Each side of a toy robot's head ends in a round pod, and the pod needs a black cap as its ear. The pod is split along a plane through its axis, half in the front shell of the head and half in the rear. Measure along the pod's axis, outward from the groove's outer face.

- Hole outside the groove: 14.6 mm in diameter, out to the pod's rim at about 2 mm.
- Groove: 17.4 mm in diameter, from -1.4 mm to 0.
- Behind the groove the bore narrows to 12.8 mm.
- Stand 1 to 3 mm proud of the rim, with no sharp edge.
- It may turn, but must not come out or fall inward.
- Left and right should be the same piece: 400,000 a year.

A split pod can close round a flange, so the disc needs no screw or cement. The flange is about 17 mm across and 1.2 mm thick, in a groove 1.4 mm wide. The 14.6 mm hole keeps it from coming out and the 12.8 mm bore behind keeps it from falling in.

The body is 14.4 mm across, which leaves 0.1 mm all round. It reaches 4 mm past the groove's face, so it stands about 2 mm proud of the rim. The outer edge slopes in, and a low raised middle gives it the look of an earpiece.

Since it is a body of revolution, one piece serves both sides and goes in at any angle. I mould it in black ABS and hollow it from behind, with 1.3 mm at the side wall and 1.5 mm in the middle, so that the face does not sink. The gate sits on the flange, out of sight.

The part in FreeCAD (millimetres):

```python
"""Ear disc. A cap with a raised middle, and a flange that the head's halves trap.

z points outward from the flange's back; the groove's outer face, against which the flange rests, is at z = RIB.
EAR_SEAT and EAR_TOP are that face and the cap's top, measured from the middle of the head."""

import math
import FreeCAD as App
import Part
from FreeCAD import Vector

RIB = 1.2
EAR_D = 14.4
EAR_SEAT = 24.4
EAR_TOP = 28.4

r, top = EAR_D / 2, EAR_TOP - EAR_SEAT + RIB
points = [(0, top), (0, top - 1.5), (r - 2.4, top - 2), (r - 1.4, top - 2.6), (r - 1.3, 0), (r + 1.3, 0), (r + 1.25, RIB), (r, RIB),
    (r - 0.05, top - 1.3), (r - 0.7, top - 0.8), (r - 1.7, top - 0.8), (r - 1.9, top - 0.45)]
outline = Part.makePolygon([Vector(x, 0, z) for x, z in points])

# the crown is level at the axis, so its centre lies on the axis
crown_w, crown_h = r - 1.9, 0.45
crown_r = (crown_w**2 + crown_h**2) / (2 * crown_h)
half = math.asin(crown_w / crown_r) / 2
middle = Vector(crown_r * math.sin(half), 0, top - crown_r * (1 - math.cos(half)))
crown = Part.Arc(Vector(crown_w, 0, top - crown_h), middle, Vector(0, 0, top)).toShape()

profile = Part.Face(Part.Wire(outline.Edges + [crown]))
result = profile.revolve(Vector(0, 0, 0), Vector(0, 0, 1), 360)
Part.show(result)
```
